We need the side rail of a 1,560 mm roller conveyor, 1,000 a year. The same part serves both sides.

x runs from mid-length, z from the axle line, and y from the rail's centre plane, with the rollers toward −y. Twelve fixed axles, tapped M8, end at y −3, every 126 mm from x −693. The rollers are 50 mm across. Cartons pass from y −60 inward and must not slide off sideways.

The rail stands on two 80 mm square legs centred on x ±720, with tops at z −43 and M8 threads at x ±696 and ±744, y 24. On one side, belts 47 mm high run between y −17 and −35. Their guard stands in the rail and has M4 threads at x ±252 and ±630, y −26, fixed from below. A 6.2 mm motor cable leaves downward at x 567, y −11, in a grommet for a 10 mm hole.

Two 20 kg cartons may stand on the conveyor while a third comes on.

One constant section over 1,560 mm, 1,000 times a year, pays for an extrusion die. The section is an I in 6063-T6: the web takes the axles, the lower flange stands on the legs, and the space between the flanges holds belts and guard.

It is 80 mm wide, like the legs, and 86 high. The top stands 18 mm above the rollers and guides the cartons. The 6 mm web puts its face at y −3, where the axles end; 5 mm flanges leave 76 mm of height for the belts.

Half of three cartons is about 300 N on each rail. Between the legs, with 1.53 × 10⁶ mm⁴, it sags 0.1 mm.

The axle holes are countersunk, so the outside stays smooth. The lower flange has 9 mm holes for the legs, 4.5 mm for the guard and 10 mm for the cable. Both rails are drilled alike, so there is one part to stock.

The model, in FreeCAD:

```python
"""Conveyor rail. An I section along x, about the middle of its web; the rollers lie toward -y."""

import FreeCAD as App
import Part
from FreeCAD import Vector

DOWN = Vector(0, 0, -1)
Y = Vector(0, 1, 0)
CLEAR = {2.5: 2.9, 3: 3.4, 4: 4.5, 5: 5.5, 6: 6.6, 8: 9, 10: 11, 12: 13.5}
SUNK_HEAD = 2.24  # ISO 10642: head over thread
CONV_L = 1560
LEG = 80
LEG_INSET = 20
GIRDER_H, GIRDER_W, GIRDER_WEB, GIRDER_FLANGE = 86, LEG, 6, 5  # the rails' I section
LEG_CAP_HOLES = [(-24, 24), (24, 24)]
ROLLERS = 12
ROLLER_PITCH = 126
LEG_DX = CONV_L / 2 - LEG_INSET - LEG / 2
ROLLER_X = [(k - (ROLLERS - 1) / 2) * ROLLER_PITCH for k in range(ROLLERS)]
MOTOR_ROLLER = 11
GUARD_SCREWS = [(k * ROLLER_PITCH, 23) for k in (-5, -2, 2, 5)]  # along the rail, and off its web
ROLLER_LEAD, ROLLER_LEAD_HOLE = 8, 10  # the motor roller's cable, off the web


def rounded_bar(y, width, height, radius):
    """A bar along x, centred on y, with its long edges rounded."""
    bar = Part.makeBox(CONV_L, width, height, Vector(-CONV_L / 2, y - width / 2, -height / 2))
    return bar.makeFillet(radius, [e for e in bar.Edges if abs(e.Length - CONV_L) < 1e-3])


def drilled(places, d, depth, direction):
    return [Part.makeCylinder(d / 2, depth, place, direction) for place in places]


def countersunk(places, thread, depth, direction):
    head = SUNK_HEAD * thread
    cones = [
        Part.makeCone(head / 2 + 0.5, 0.5, head / 2, place - direction * 0.5, direction)
        for place in places
    ]
    return drilled(places, CLEAR[thread], depth, direction) + cones


def on_top(points, z):
    return [Vector(x, y, z) for x, y in points]


GIRDER_FLOOR = GIRDER_FLANGE - GIRDER_H / 2  # the lower flange's top
GIRDER_FEET = [(side * LEG_DX + x, y) for side in (-1, 1) for x, y in LEG_CAP_HOLES]
GUARD_HOLES = [(x, -GIRDER_WEB / 2 - off) for x, off in GUARD_SCREWS]
LEAD_HOLE = (ROLLER_X[MOTOR_ROLLER - 1], -GIRDER_WEB / 2 - ROLLER_LEAD)
GIRDER_HOLES = [(GIRDER_FEET, CLEAR[8]), (GUARD_HOLES, CLEAR[4]), ([LEAD_HOLE], ROLLER_LEAD_HOLE)]  # in the lower flange; both rails are drilled alike


def axle_spots():
    return [Vector(x, GIRDER_WEB / 2, 0) for x in ROLLER_X]


rail = rounded_bar(0, GIRDER_W, GIRDER_H, 1)
for side in (-1, 1):
    y = side * (GIRDER_W + GIRDER_WEB) / 2
    rail = rail.cut(rounded_bar(y, GIRDER_W, GIRDER_H - 2 * GIRDER_FLANGE, 1.5))

holes = countersunk(axle_spots(), 8, GIRDER_WEB, -Y)
for points, d in GIRDER_HOLES:
    holes += drilled(on_top(points, GIRDER_FLOOR), d, GIRDER_FLANGE, DOWN)
rail = rail.cut(holes).removeSplitter()

result = rail
Part.show(result)
```
